A rover's open instrument rack has two decks. One upright stands at each front corner and joins them. Measure from the upright's outer front corner, at the lower deck's surface.

- Height between the decks: 412 mm.
- Each deck has one 5.5 mm hole for an M5 screw, 22 mm inward across the rover and 19 mm back.
- A flat crossed brace lies on the front face. Its M5 screws enter 17 mm inward, at heights of 14, 30, 382 and 398 mm.
- Load: 75 N down in a 3 g knock, half of what the top deck and its instruments give.
- Once the rack is built, nobody can hold a loose nut behind it.
- The two corners mirror each other; one shape for both is welcome.
- 80 a year.

With only 75 N to carry, the upright needs squareness and sound fixings more than strength. An angle of 2 mm 5052-H32 with 30 mm legs has over 100 mm² of section, so the direct stress stays below 1 MPa.

It is cut flat by laser and folded three times: once along its length, and once at each end for a foot. The feet lie flat on the decks and carry the 22 and 19 mm holes. They are narrower than the leg and stop short of the long bend, so the folds do not run into each other.

All six holes are 6.4 mm, for M5 nuts pressed into the sheet. Every screw can then be driven from outside.

The hole pattern is symmetrical about mid-height. Turned upside down, the same piece fits the opposite corner, so no left and right versions are needed.

The model, in CadQuery:

```python
"""Front upright."""

import cadquery as cq

CLINCH = {4: (5.4, 7.9, 2), 5: (6.4, 8.7, 2), 6: (8.7, 11, 4)}  # hole, body, height
DECK_Z = 400
TOP_Z = 815
DECK_T = 3
RACK_H = TOP_Z - DECK_T - DECK_Z
LEG, LEG_T, HOLE_LINE, RAIL_PITCH, RAIL_HOLES = 30, 2, 17, 16, 25
RAIL_Z = [RACK_H / 2 + RAIL_PITCH * (k - RAIL_HOLES // 2) for k in range(RAIL_HOLES)]
BRACE_Z = [*RAIL_Z[:2], *RAIL_Z[-2:]]
TAB_HOLE = (22, 19)  # from the upright's corner, across and along

t, length = LEG_T, RACK_H - 4 * LEG_T
width = LEG - 4 * t

# Front and side panels with the bend between them
post = (
    cq.Workplane("XY", origin=(0, 0, 2 * t))
    .moveTo(-LEG, 0)
    .lineTo(-2 * t, 0)
    .tangentArcPoint((0, 2 * t), relative=False)
    .lineTo(0, LEG)
    .lineTo(-t, LEG)
    .lineTo(-t, 2 * t)
    .tangentArcPoint((-2 * t, t), relative=False)
    .lineTo(-LEG, t)
    .close()
    .extrude(length)
)

# Feet at both ends, bent from the front panel
feet = (
    cq.Workplane("YZ", origin=(-LEG, 0, 0))
    .moveTo(LEG, 0)
    .lineTo(2 * t, 0)
    .tangentArcPoint((0, 2 * t), relative=False)
    .lineTo(0, RACK_H - 2 * t)
    .tangentArcPoint((2 * t, RACK_H), relative=False)
    .lineTo(LEG, RACK_H)
    .lineTo(LEG, RACK_H - t)
    .lineTo(2 * t, RACK_H - t)
    .tangentArcPoint((t, RACK_H - 2 * t), relative=False)
    .lineTo(t, 2 * t)
    .tangentArcPoint((2 * t, t), relative=False)
    .lineTo(LEG, t)
    .close()
    .extrude(width)
)

tab_holes = (
    cq.Workplane("XY")
    .center(-TAB_HOLE[0], TAB_HOLE[1])
    .circle(CLINCH[5][0] / 2)
    .extrude(RACK_H)
)
brace_holes = (
    cq.Workplane("XZ")
    .pushPoints([(-HOLE_LINE, z) for z in BRACE_Z])
    .circle(CLINCH[5][0] / 2)
    .extrude(-t)
)

result = post.union(feet).cut(tab_holes).cut(brace_holes)
```
